A robot vacuum cleaner's wheel drive needs its middle gear, which takes the motion from one shaft to the next. Heights in mm from the end of the boss that its pin stands in.

- It turns on a fixed steel pin, 2 in diameter.
- Driven by an acetal pinion: module 0.6, 12 teeth, shift +0.3, 16.8 away, teeth from −0.2 to 3.6.
- It drives an acetal gear: module 0.7, 42 teeth, shift −0.3, 18.9 away, teeth from 3.9 to 8.9.
- The driving gear's larger wheel lies below −0.2; the case lid stops this part at 9.2.
- The driven gear takes 0.3 N m at peak, at 85 rpm, in both directions.
- Inside a closed case.
- 200,000 pieces a year.

The two centre distances settle the teeth: 44 in module 0.6 for the wheel, and 12 in module 0.7 for the pinion. Both are moulded in one piece, so no joint has to pass the torque.

PA6 is chosen because both mates are acetal, and unlike plastics wear less on each other. The pinion's teeth carry 0.3 / 0.0147 = 20.4 N. Over the 5 mm that they share with the driven gear, with a form factor of 0.245, that is 20.4 / (5 × 0.7 × 0.245) = 24 MPa. A shift of +0.3 keeps 12 teeth from being undercut.

The wheel is 3.2 mm wide and cored from both faces to a 1.6 mm web, so that the teeth shrink evenly. The bore has 0.15 mm of play on the pin. The whole gear is 8.8 mm long, which leaves 0.4 mm between boss and lid.

The model, in CadQuery:

```python
"""Second gear, about its pin's axis. The end of the pin's boss, from which the brief counts heights, lies at z = 5.2; the lid is toward +z."""

import math
import cadquery as cq

WHEEL_STAGES = [(0.6, 12, 44), (0.7, 12, 42)]
SHIFT, BACKLASH = 0.3, 0.1  # profile shift of small pinions; play of each tooth, in modules
GEAR_PIN = 2


def polar(r, angle):
    return r * math.cos(math.radians(angle)), r * math.sin(math.radians(angle))


def teeth(z, module, count, shift, pinion=False):
    """Involute teeth of 20 degrees. A wheel has a tooth toward +x, a pinion a gap toward -x."""
    pitch, pressure = module * count / 2, math.radians(20)
    base, tip, root = pitch * math.cos(pressure), pitch + module * (1 + shift), pitch - module * (1.25 - shift)
    middle = (base + tip) / 2

    def involute(a):
        return math.tan(a) - a

    def half(r):
        return math.degrees(
            (math.pi / 2 + 2 * shift * math.tan(pressure) - BACKLASH) / count
            + involute(pressure)
            - involute(math.acos(min(base / r, 1)))
        )

    outline = cq.Workplane("XY", origin=(0, 0, z))
    for k in range(count):
        a = 360 * k / count + pinion * (180 + 180 / count)
        start = polar(root, a - half(base))
        outline = outline.lineTo(*start) if k else outline.moveTo(*start)
        outline = (
            outline.lineTo(*polar(base, a - half(base)))
            .threePointArc(polar(middle, a - half(middle)), polar(tip, a - half(tip)))
            .lineTo(*polar(tip, a + half(tip)))
            .threePointArc(polar(middle, a + half(middle)), polar(base, a + half(base)))
            .lineTo(*polar(root, a + half(base)))
        )
    return outline.close()


def web(stage, hub, z0, z1, thick):
    """Cores a gear wheel out from both faces, to a web between hub and rim."""
    rim = stage[0] * (stage[2] / 2 - 1.25 - SHIFT) - 1.4
    depth = (z1 - z0 - thick) / 2
    lower = cq.Workplane("XY", origin=(0, 0, z0)).circle(rim).circle(hub).extrude(depth)
    upper = cq.Workplane("XY", origin=(0, 0, z1)).circle(rim).circle(hub).extrude(-depth)
    return lower, upper


def cluster(wheel, pinion, wheel_z, pinion_z, pin):
    """A wheel and the next stage's pinion in one piece, to turn on a pin."""
    gear = teeth(wheel_z[0], wheel[0], wheel[2], -SHIFT).extrude(wheel_z[1] - wheel_z[0])
    for ring in web(wheel, pinion[0] * (pinion[1] / 2 + 1.3) + 0.4, *wheel_z, 1.6):
        gear = gear.cut(ring)
    gear = gear.union(
        teeth(pinion_z[0], pinion[0], pinion[1], SHIFT, pinion=True).extrude(pinion_z[1] - pinion_z[0])
    )
    bore = (
        cq.Workplane("XY", origin=(0, 0, wheel_z[0]))
        .circle((pin + 0.15) / 2)
        .extrude(pinion_z[1] - wheel_z[0])
    )
    return gear.cut(bore)


result = cluster(*WHEEL_STAGES, (5.4, 8.6), (8.6, 14.2), GEAR_PIN)
```
